- Points one receiver antenna, 2.2 mm thick, up from the left side of a quadcopter: 20° outward and 22° back from vertical.
- Fits on a straight rail of the top plate, 4.5 mm wide and 1.5 mm thick, running fore and aft and open on both sides for at least 20 mm. The rail can't be drilled.
- Two nylon cable ties are available, 1.8 x 0.8 mm, with heads 3.3 x 3.2 x 2.4 mm.
- The lower plate lies 15 mm under the rail. A USB plug passes between and needs 12 mm.
- Load: the antenna's own few grams, with vibration and wind.
- 300 a year, used outdoors.

Since the rail can't be drilled, the holder is a saddle tied under it. It is 18 long and only 2 thick below the rail, so 13 mm stays free for the USB plug. A lip on the inner side and a 1.6 wall on the outer side stop it sliding off sideways, with 0.2 play on each.

The ties sit 6 mm either side of the middle, far enough apart to stop it twisting. They lie in grooves 0.8 deep, flush with the underside, so they take no height from the plug.

The tube grows from the outer wall between the ties, clear of their heads. It is 5 outside with a 2.6 bore and 13.2 long, set at the two angles asked for. The bore is open at both ends and 0.4 wider than the antenna, so it points the antenna but doesn't grip it: a drop of neutral-cure silicone at the tube's upper end keeps it from sliding out. Whoever fits the antenna wipes both clean, puts the drop on and leaves it a day to cure. It covers the tube's end face, 14 mm², and 2 mm of the antenna's length, π x 2.2 x 2 = 14 mm². At a cautious 0.1 N/mm² each bond holds 1.4 N, 28 times the weight of a 5 g antenna. The silicone has to be the alkoxy kind of neutral-cure, which gives off only alcohol: the oxime kind can attack the antenna's copper, as acid-cure does. The drop can be cut away to change the antenna. PETG, printed solid on the saddle's underside, is enough for a few grams.

CAD program (CadQuery, mm):

```python
"""Left antenna holder. On the +x side; its origin is under the middle of the rail."""

import math
import cadquery as cq

TOP_T = 1.5
PRINT_PLAY = 0.2
RAIL_IN, RAIL_OUT = 31.5, 36  # the side rails between front and rear arms
RAIL_TIE_W, RAIL_TIE_T, RAIL_TIE_HEAD = 1.8, 0.8, (3.3, 3.2, 2.4)  # cable tie 1.8 x 71
SADDLE_W, SADDLE_L, SADDLE_T = 6, 18, 2  # flush with the rail outside, with a lip inside; 13 mm stay free under it for a USB plug
SADDLE_X, SADDLE_TIE_Y = RAIL_OUT - SADDLE_W / 2, 6
TUBE_BACK = 1.6
TUBE_OD, TUBE_L = 5, 13.2
TUBE_ID = 2.6  # for a receiver's antenna of 2.2, held by a drop of silicone at the upper end
TUBE_ROOT, TUBE_LEAN_OUT, TUBE_LEAN_BACK = (3.8, -1.3), 20, 22
RAIL_X, RAIL_W = (RAIL_IN + RAIL_OUT) / 2, RAIL_OUT - RAIL_IN
UP = (True, True, False)

channel = RAIL_W + 2 * PRINT_PLAY
way = cq.Vector(math.tan(math.radians(TUBE_LEAN_OUT)), math.tan(math.radians(TUBE_LEAN_BACK)), 1)
root = cq.Plane(origin=(*TUBE_ROOT, -SADDLE_T), normal=way)

tube = (
    cq.Workplane(root)
    .workplane(offset=-TUBE_OD)
    .circle(TUBE_OD / 2)
    .extrude(TUBE_L + TUBE_OD)
)
below = cq.Workplane(origin=(*TUBE_ROOT, -SADDLE_T - 2 * TUBE_OD)).box(
    4 * TUBE_OD, 4 * TUBE_OD, 2 * TUBE_OD, centered=UP
)
saddle = cq.Workplane(origin=(SADDLE_X - RAIL_X, 0, -SADDLE_T)).box(
    SADDLE_W, SADDLE_L, SADDLE_T + TOP_T, centered=UP
)
# backs the tube, between the ties
back = cq.Workplane(origin=(0, 0, -SADDLE_T)).box(
    channel / 2 + TUBE_BACK,
    2 * SADDLE_TIE_Y - RAIL_TIE_HEAD[1] - 2 * PRINT_PLAY,
    SADDLE_T + TOP_T,
    centered=(False, True, False),
)
rail = cq.Workplane().box(channel, SADDLE_L, TUBE_L, centered=UP)
# the ties lie flush underneath
ties = (
    cq.Workplane(origin=(SADDLE_X - RAIL_X, 0, -SADDLE_T))
    .pushPoints([(0, -SADDLE_TIE_Y), (0, SADDLE_TIE_Y)])
    .rect(SADDLE_W, RAIL_TIE_W + 2 * PRINT_PLAY)
    .extrude(RAIL_TIE_T)
)
bore = cq.Workplane(root).circle(TUBE_ID / 2).extrude(2 * TUBE_L, both=True)

result = tube.cut(below).union(saddle).union(back).cut(rail).cut(ties).cut(bore)
```
